- One of two feet under a press transfer robot; it ties a leg to the shop floor.
- Datum: midpoint between its two M12 floor anchors, which stand 640 mm apart in line.
- A leg plate, 486 mm long and 10 mm thick, is welded upright along that line, from 7 mm inside it to 3 mm outside. Two 10 mm ribs, 108 mm either side of the middle, run from the leg to 48 mm outside the line.
- The leg is drawn sideways against the machine's body before the anchors are tightened, and may shift 3 mm either way.
- Load: 1.2 kN of pull at each anchor on hard starts. A runaway may bring 16 kN for about 15 ms; the foot may bend then, but not let go.
- Room: 90 mm outward from the line, 400 mm each way along it.
- Oily floor. 300 a year.

The foot is a flat strip of S235, 684 x 96 x 12 mm, laser-cut and painted after it is welded to its leg. Its 96 mm width puts the outer edge flush with the ribs' ends.

The anchor holes are slots, 13.5 mm wide and 19.5 mm long across the foot. They give the 3 mm each way that the leg needs while it finds the body.

The anchors stand 77 mm beyond the leg's ends, so the strip bends there. In normal work that is 1,200 x 77 / (96 x 12² / 6) = 40 MPa. In a runaway, taken as a steady load, it would be about 530 MPa, so the foot will bend. Whether it still holds in so short a blow has to be tested.

Four 9 mm holes stand near the corners.

CAD program (build123d, mm):

```python
"""Foot."""

from functools import cache
from build123d import *

CLEAR = {3: 3.4, 4: 4.5, 5: 5.5, 6: 6.6, 8: 9, 10: 11, 12: 13.5, 20: 20.5}


def four(x, y, about=(0, 0)):
    return [(about[0] + i * x, about[1] + j * y) for i in (-1, 1) for j in (-1, 1)]


def grid(xs, ys):
    return [(x, y) for x in xs for y in ys]


def both(size):
    return (-size, size)


FOOT_W = 96
FOOT_L = 684
FOOT_T = 12
ANCHOR_Y = 320
ANCHOR_PLAY, FOOT_HOLES = 3, four(28, 312)  # the legs follow the cabinet's width before the anchors are tightened
HANGING = (Align.CENTER, Align.CENTER, Align.MAX)
CUT = Mode.SUBTRACT


def up(x=0, y=0, z=0, turn=0):
    return Location((x, y, z), (0, 0, turn))


def holes(face, spots, across, deep):
    with Locations(*[face * Pos(*spot) for spot in spots]):
        Cylinder(across / 2, deep, align=HANGING, mode=CUT)


@cache
def make_foot():
    with BuildPart() as foot:
        with BuildSketch():
            Rectangle(FOOT_W, FOOT_L)
            with Locations(*grid([0], both(ANCHOR_Y))):
                SlotCenterToCenter(2 * ANCHOR_PLAY, CLEAR[12], mode=CUT)
        extrude(amount=FOOT_T)
        holes(up(z=FOOT_T), FOOT_HOLES, CLEAR[8], FOOT_T)
    return foot.part


result = make_foot()
```
